- Carries the four finger modules of a prosthetic hand and passes their load into its printed nylon shell.
- Datum: x out of the back of the hand, y toward the thumb, z toward the fingers. All knuckle axes lie at x = 0.
- Index: y 30, z −4, leaning 26° to the palm. Middle: y 10, z −0.5, 31°. Ring: y −10, z −10, 26°. Little: y −30, z −21, 26°.
- Each module seats 12 mm below its knuckle axis, along its lean. Its underside has a pocket 10.2 × 3.1 mm, 6 deep, with 1.1 mm corner radii. An M3 set screw enters from the palm side, 9.75 mm below the axis.
- The shell can hold the part around the plane x = 9, within y ±38 and above z −58.
- Load: 49 N on each finger, 20 mm beyond its knuckle, square to the finger.
- Sweat reaches it. 100 a year.

Four seats at different heights and leans have to stay true to each other, so I make them from one sheet. It is 3 mm stainless 430, laser-cut as a comb and bent. The 3.1 mm pockets set the thickness.

Each finger gets a neck 14 mm wide, bent to its lean at a 4 mm inside radius, with 6 mm between necks so that each bends alone. The neck's shoulders form the seat, and a tongue 8 mm wide and 5.7 mm high enters the pocket. At the tongue's foot the load gives 49 N × 32 mm / 12 mm³ = 131 MPa. Soft aluminium that takes this bend would be near its yield; this steel has about 250 MPa, and it resists sweat, though it may stain.

A dimple 3.2 mm across and 0.5 mm deep on the palm face catches each set screw, so the module can't creep off. Below the bends, at least 15 mm of flat plate, 74 mm wide, is left for bonding into the shell; under the slots between the necks its height drops, to 9.8 mm at the least, between ring and little finger.

CAD program (CadQuery, mm):

```python
"""Mounting plate."""

from math import cos, radians, sin, tan
import cadquery as cq


class Finger:
    def __init__(self, name, y, z, lean):
        self.name, self.y, self.z, self.lean = name, y, z, lean


FINGER_PITCH = 20
FINGERS = [
    Finger("index", 1.5 * FINGER_PITCH, -4, 26),
    Finger("middle", 0.5 * FINGER_PITCH, -0.5, 31),
    Finger("ring", -0.5 * FINGER_PITCH, -10, 26),
    Finger("little", -1.5 * FINGER_PITCH, -21, 26),
]
BUILD_HEIGHT = 12
TONGUE_WIDTH, TONGUE_HEIGHT, PLATE_T = 8, 5.7, 3
DIGIT_SCREW_Z = -9.75
DIMPLE_D = 3.2
DIMPLE = 0.5
SPINE_X = 9.2
NECK_WIDTH = 14
BEND_R = 4
SPINE_TOP = 6
SPINE_BOTTOM = 15


def seat(finger):
    """A finger's knuckle block in the hand."""
    lean = radians(finger.lean)
    return cq.Plane(origin=(0, finger.y, finger.z), xDir=(0, 1, 0), normal=(cos(lean), 0, sin(lean)))


def bend_height(finger):
    """Where a finger's tongue leaves the plane of the mounting plate."""
    return finger.z - SPINE_X / tan(radians(finger.lean)) - (BEND_R + PLATE_T / 2) * tan(radians(finger.lean / 2))


def spine_outline():
    """(y, z) corners of the mounting plate's flat part, which follows the arch of the knuckles."""
    half = NECK_WIDTH / 2
    lower = [(f.y + s * half, bend_height(f) - SPINE_BOTTOM) for f in (FINGERS[-1], FINGERS[0]) for s in (-1, 1)]
    upper = []
    for f, neighbour in zip(FINGERS, [*FINGERS[1:], None]):
        upper += [(f.y + half, bend_height(f)), (f.y - half, bend_height(f))]
        if neighbour:
            root = min(bend_height(f), bend_height(neighbour)) - SPINE_TOP / 2
            upper += [(f.y - half, root), (neighbour.y + half, root)]
    return lower + upper


def tongue_outline(root):
    """(y, z) corners of a neck and the tongue that a knuckle block sits on, in the block's frame."""
    end, half = TONGUE_HEIGHT - BUILD_HEIGHT, TONGUE_WIDTH / 2
    side = [(NECK_WIDTH / 2, root), (NECK_WIDTH / 2, -BUILD_HEIGHT), (half, -BUILD_HEIGHT), (half, end - 0.8), (half - 0.8, end)]
    return side + [(-y, z) for y, z in side[::-1]]


def neck_root(finger):
    return (BEND_R + PLATE_T / 2) * tan(radians(finger.lean / 2)) - SPINE_X / sin(radians(finger.lean))


plate = (
    cq.Workplane("YZ")
    .workplane(offset=SPINE_X)
    .polyline(spine_outline())
    .close()
    .extrude(PLATE_T / 2, both=True)
)
for f in FINGERS:
    bend_axis_x = -PLATE_T / 2 - BEND_R
    bend = (
        cq.Workplane("XY", origin=(SPINE_X, f.y, bend_height(f)))
        .rect(PLATE_T, NECK_WIDTH)
        .revolve(f.lean, (bend_axis_x, 0, 0), (bend_axis_x, -1, 0))
    )
    tongue = (
        cq.Workplane(seat(f))
        .polyline(tongue_outline(neck_root(f)))
        .close()
        .extrude(PLATE_T / 2, both=True)
    )
    dimple = (
        cq.Workplane(seat(f))
        .workplane(offset=-PLATE_T / 2)
        .center(0, DIGIT_SCREW_Z)
        .circle(DIMPLE_D / 2)
        .extrude(DIMPLE)
    )
    plate = plate.union(bend).union(tongue).cut(dimple)

result = plate
```
